An encoder reader in a robot joint has to be held steadily over a magnetic ring that turns below the gear's fixed outer ring. From the joint's axis and the gear's flat end face, which runs from 58 to 71 mm radius, two of the gear's M5 screws stand at 66 mm radius, 30° apart, and their 8.5 mm heads may clamp the holder; the reader has two M2 fixing holes, 8 mm apart across the radius, at 62 mm out midway between those screws, is 3 mm high, and must run 0.5 mm from a track that lies 5.5 mm from the gear face. The housing's bore round it is 71.5 mm in radius, and the joints need 10,000 holders a year.

The distances decide the thickness: 5.5 mm to the track, less 3 mm of reader and 0.5 mm of air, leaves 2 mm. A flat plate of 2 mm sheet therefore sets the air gap by itself, with no shims.

It carries the full clamping force of two gear screws, so it must not creep. That rules out plastic. Galvanised steel sheet is cheap, stiff and protected on its faces.

The outline is a straight slot shape, 9.5 mm wide, with a 5.5 mm hole at each end, 34.2 mm apart. It is wider than the screw heads, so they bear fully. Its rounded ends reach 70.75 mm from the axis, inside both the gear's face and the housing's bore.

Between the screws are two M2 threads, 8 mm apart. In 2 mm of steel they have five turns, enough for a reader that weighs under a gram.

The plate is blanked, tapped and tumbled.

CAD program (build123d, mm):

```python
"""Large reader plate."""

import math
from dataclasses import dataclass
from functools import cache
from build123d import *

CLEAR = {2: 2.4, 3: 3.4, 4: 4.5, 5: 5.5, 6: 6.6, 8: 8.5}
BEARING_WALL = 6
READER_OUT = 7
READER_SCREWS = 8
READER_PLATE = 2
GROOVE, GROOVE_DEPTH, LEAD_WINDOW = 12, 2, 8  # the reader's lead passes the gear in a groove that runs out through the mouth, and its plug a window to the port
MOTOR_LEADS = -18
POST = 16
PLATE = 4
BOARD = 1.6
PAD_SEATED = 3
FINGER_TIP = 4.5
BRAKE_RISE = 4


@dataclass(frozen=True)
class Drive:
    """A drive board with its brake."""
    name: str
    r: float
    hole: float
    notch: tuple  # where the wire notch begins, and its width
    screw_r: float
    screw_angles: tuple
    post_r: float
    post_angles: tuple
    star_r: float
    pin_r: float
    pad: tuple  # x, y, length, width of the thermal pad under the power stage
    fuse: int  # amps, in the outlet to the next, thinner trunk
    trunk_r: float
    wrap_r: float
    waist: float  # of the anchor's finger, over its foot
    pegs: tuple = ()  # of the heavy supply sockets
    pin_angle: float = 120

    finger = property(lambda d: d.waist + FINGER_TIP)
    anchor_angle = property(lambda d: sum(d.screw_angles[1:]) / 2)
    anchor_post = property(lambda d: polar(d.screw_r, d.screw_angles[2] - d.anchor_angle))


@dataclass(frozen=True)
class Joint:
    """One size of joint. Its z runs toward the cap and its x toward the side port.
    Housing and cap have their origin where the two axes cross, the pieces inside at the output seam unless they say otherwise."""
    name: str
    r: float  # barrel
    out: float  # port axis to the output seam
    port: float  # joint axis to the port's end
    band: float
    rim: float  # wall under the band
    mouth: tuple  # height and slant of the cap's seat
    crown: tuple  # cap: height, tilt, rise of the dome, edge radius
    m: int  # thread of the seam, gear and output screws
    screws: tuple  # how many of each
    lengths: tuple  # and how long
    gear: int  # trade size
    gear_r: float
    gear_pcr: float
    ring_r: float
    ring_pcr: float
    pilot_r: float
    gear_top: float
    teeth: float
    roller: float
    brim: float
    end_plate: float
    web: float
    stator_r: float
    gap_r: float
    stack: float
    winding: float
    front: int  # shaft bearing bores
    rear: int
    bore: float
    post_r: float
    post_angles: tuple  # of the cap's screws
    posts: tuple  # the length of the standoff under each
    drive: Drive
    torque: tuple  # motor; joint without end, the lesser of the gear's rating and the motor's at 75%; the controller's limit
    speed: int
    amps: float  # of the motor without end
    spring: tuple  # the brake's: strip, squeeze, newtons
    reader_angle: float  # midway between two gear screws
    window: float  # height of the window for its lead
    cord: float  # of the O-rings that keep the grease in
    seals: tuple  # their bores at the output flange and on both sides of the flexspline's brim
    trunk: float  # across the wires in the shaft
    spout: float  # of their sleeve, beyond the seam
    anchor_rise: float  # their anchor over the board
    guard: float = 0  # a collar that keeps the trunk's slack off the brake star
    flank: tuple = (1, -1.5)  # the cap's wall beyond the barrel's radius, level with the port's axis and at the crown
    notch_r: float = 3.4  # round the cap's screws
    notch_blend: float = 0  # in the inside corners of those notches
    lip: float = 0  # how deep the cap's locating lip enters the housing

    seat_r = property(lambda s: s.r - 2)
    port_r = property(lambda s: s.seat_r - s.rim)
    spigot = property(lambda s: s.band - 1)
    entry_r = property(lambda s: max(s.gear_r, s.port_r) + 0.5)
    pitch_r = property(lambda s: round(s.gear * 1.27, 1))
    cam_r = property(lambda s: s.rear / 2 - 1)
    rotor_r = property(lambda s: s.rear / 2 + 1.5)
    brim_top = property(lambda s: s.gear_top + s.brim)
    web_low = property(lambda s: s.brim_top + s.end_plate)
    rear_top = property(lambda s: s.web_low - 1.5)
    stack_low = property(lambda s: s.web_low + 2 + s.winding)
    stack_top = property(lambda s: s.stack_low + s.stack)
    sleeve_top = property(lambda s: s.stack_top + 2)
    brake_low = property(lambda s: s.sleeve_top + BRAKE_RISE)
    plate_top = property(lambda s: s.sleeve_top + POST + PLATE)
    board_top = property(lambda s: s.plate_top + PAD_SEATED + BOARD)
    tie_level = property(lambda s: s.board_top + s.anchor_rise + s.drive.waist)
    sleeve_pcr = property(lambda s: s.front / 2 + BEARING_WALL + 3.5)
    gear_screws = property(lambda s: circle_of(s.gear_pcr, s.screws[1], s.reader_angle - 180 / s.screws[1]))
    groove_at = property(lambda s: polar(s.gear_r + GROOVE_DEPTH - GROOVE / 2, s.reader_angle))
    groove_top = property(lambda s: s.window + LEAD_WINDOW / 2)  # so the window's drill breaks into an even face
    window_at = property(lambda s: (*polar(s.gear_r + GROOVE_DEPTH / 2, s.reader_angle), s.window))
    notch_at = property(lambda s: polar(s.stator_r - 1, MOTOR_LEADS))
    notch_low = property(lambda s: s.stack_top - 0.5)
    cap_posts = property(lambda s: [(*polar(s.post_r, angle), post) for angle, post in zip(s.post_angles, s.posts)])
    cap_seat = property(lambda s: Plane(Pos(0, 0, s.mouth[0]) * Rot(0, -s.mouth[1], 0)))
    port_end = property(lambda s: Pos(s.port, 0, 0) * Rot(0, 90, 0))


ARM_DRIVE = Drive("Arm", r=50, hole=19, notch=(41, 36), screw_r=44, screw_angles=(80, 195, 290), post_r=47, post_angles=(45, 135, 225, 315), star_r=38, pin_r=34, pad=(-14, -30, 26, 14), fuse=10,
                  trunk_r=2.5, wrap_r=3.5, waist=8, pegs=((33.2, -2.75), (-3.8, 31.25)))
LARGE = Joint("Large", r=74.5, out=81.4, port=94.6, band=15, rim=4, mouth=(50, 18.5), crown=(88, 8.5, 5, 12), m=5, screws=(10, 12, 16), lengths=(12, 50, 16),
              gear=32, gear_r=71, gear_pcr=66, ring_r=55, ring_pcr=50, pilot_r=43, gear_top=40, teeth=14, roller=6, brim=3.5, end_plate=6, web=6.5,
              stator_r=55, gap_r=38, stack=28, winding=6.5, front=30, rear=40, bore=20, post_r=63, post_angles=tuple(range(30, 360, 60)), posts=(55, 45, 35, 35, 45, 55),
              drive=ARM_DRIVE, torque=(3.9, 281, 330), speed=120, amps=14.7, spring=(0.8, 1.2, 930), reader_angle=0, window=22,
              cord=1.5, seals=(88, 118), trunk=4.8, spout=17, anchor_rise=28, flank=(-0.9, -2.4), notch_r=4.2, notch_blend=1, lip=3)
UP = (Align.CENTER, Align.CENTER, Align.MIN)
DOWN = (Align.CENTER, Align.CENTER, Align.MAX)


def polar(r, angle):
    return r * math.cos(math.radians(angle)), r * math.sin(math.radians(angle))


def circle_of(r, count, start=0):
    return [polar(r, start + 360 * k / count) for k in range(count)]


def drill(spots, z, d, depth):
    """Holes from the level z, upward if depth is positive."""
    with Locations(*[(x, y, z) for x, y in spots]):
        Cylinder(d / 2, abs(depth), align=UP if depth > 0 else DOWN, mode=Mode.SUBTRACT)


def reader_screws(s):
    return [(s.ring_r + READER_OUT, side * READER_SCREWS / 2) for side in (-1, 1)]


@cache
def make_reader_plate(s):
    """Lies under two of the gear's screws and carries the output encoder's reader.
    Its origin is on the joint's axis: the reader sits against z = 0, and the gear's end face is at z = 2."""
    x, y = polar(s.gear_pcr, 180 / s.screws[1])
    with BuildPart() as plate:
        with BuildSketch():
            with Locations((x, 0)):
                SlotCenterToCenter(2 * y, CLEAR[s.m] + 4, rotation=90)
        extrude(amount=READER_PLATE)
        drill([(x, -y), (x, y)], 0, CLEAR[s.m], READER_PLATE)
        drill(reader_screws(s), 0, 2, READER_PLATE)
    return plate.part


result = make_reader_plate(LARGE)
```
